At the rear end of a long, thin drive shaft in a robot's forearm, this part joins the shaft's 16 × 10 mm steel tube to a gear wheel and a bearing, and passes on 14.4 N·m, or 36 N·m at peak, at about 1,200 rpm. Counting rearward from the tube's end face, the wheel (bore 15, hub 20 mm long, 5 × 5 × 20 key) sits from 39 to 59 mm and a 6201 bearing (bore 12, 10 mm wide) from 59 to 69 mm. Up to 36.5 mm the part runs inside another shaft of Ø19 bore, which is slid over it at assembly; wheel and bearing follow afterwards, when no force may be pushed down the shaft towards the wrist, and we need 20 of them yearly.

Everything has to pass a Ø19 bore, so the largest diameter is an 18 mm collar with 0.5 mm of air all round. Its rear face is the wheel's shoulder. Behind it the steps fall to Ø15.01 for the wheel and Ø12.01 for the bearing, both slightly tight.

Tight parts would normally be pressed on. Here an M5 thread in the end draws them on instead, and the pull closes within this part. The thread later holds the bearing with a screw and washer.

A 9.94 mm spigot, 20 mm long, centres the part in the tube for welding, so I choose S355, which welds well. The part is turned first; seats and key seat are finished on the welded, straightened shaft, because welding moves them. At 14.4 N·m the key bears 1,920 N over 15 × 2 mm, or 64 MPa.

CAD program (CadQuery, mm):

```python
"""Twist shaft tail. Level 0 is the tube's end face; levels rise toward the wrist, so all that lies rearward of it is negative."""

from math import radians, tan
import cadquery as cq

FOREARM_LENGTH = 1300
PITCH = {3: 0.5, 4: 0.7, 5: 0.8, 6: 1, 8: 1.25, 10: 1.5, 12: 1.75, 16: 2, 20: 2.5}
EDGE = 0.5
TIGHT = 0.01
TAIL_KEY = (5, 5, 20)
KEY_SUNK = 0.6  # share of a key's height that lies in the shaft
B6201 = (12, 32, 10)
FACE = 14
WHEELS_AT, WHEEL_HUB = (-6, -32, -53), 20  # rear faces of the teeth of the roll, bend and twist wheels; length of a wheel with its hub
TWIST_TUBE = (16, 10, 0, FOREARM_LENGTH - 350)
TUBE_SPIGOT = 20
TUBE_PLAY = 0.06


def turned(d, a, b, end):
    """A cylinder from one level to another, chamfered at the end that the selector names."""
    return cq.Workplane("XY", origin=(0, 0, a)).circle(d / 2).extrude(b - a).faces(end).edges().chamfer(EDGE)


def tap_drill(d):
    return round(d - PITCH[d] + 0.01, 1)


def tapped(d, mouth, floor):
    """A blind thread is drilled three pitches deeper than it is tapped."""
    core, deep = tap_drill(d), floor + 3 * PITCH[d]
    return (
        cq.Workplane("XZ")
        .polyline([
            (0, mouth),
            (d / 2, mouth),
            (d / 2, floor),
            (core / 2, floor),
            (core / 2, deep),
            (0, deep + core / 2 * tan(radians(20))),
        ])
        .close()
        .revolve(360, (0, 0, 0), (0, 1, 0))
    )


def key_floor(key, d):
    return d / 2 - round(KEY_SUNK * key[1] * 2) / 2


def key_seat(key, d, level):
    floor = key_floor(key, d)
    return cq.Workplane("YZ", origin=(floor, 0, level)).slot2D(key[2], key[0], 90).extrude(d / 2 + 2 - floor)


TWIST_WHEEL = WHEELS_AT[2] + FACE
TAIL_END = TWIST_WHEEL - WHEEL_HUB - B6201[2]  # wheel and bearing are drawn on by the thread in this end, so no force reaches the wrist

result = (
    turned(12 + TIGHT, TAIL_END, TWIST_WHEEL - WHEEL_HUB, "<Z")
    .union(turned(15 + TIGHT, TWIST_WHEEL - WHEEL_HUB, TWIST_WHEEL, "<Z"))
    .union(turned(18, TWIST_WHEEL, TWIST_WHEEL + 14, "<Z"))
    .union(turned(TWIST_TUBE[0], TWIST_WHEEL + 14, TWIST_TUBE[2], ">Z"))
    .union(turned(TWIST_TUBE[1] - TUBE_PLAY, TWIST_TUBE[2], TWIST_TUBE[2] + TUBE_SPIGOT, ">Z"))
    .cut(tapped(5, TAIL_END, TAIL_END + 11))
    .cut(key_seat(TAIL_KEY, 15, TWIST_WHEEL - WHEEL_HUB / 2 + 1))
)
```
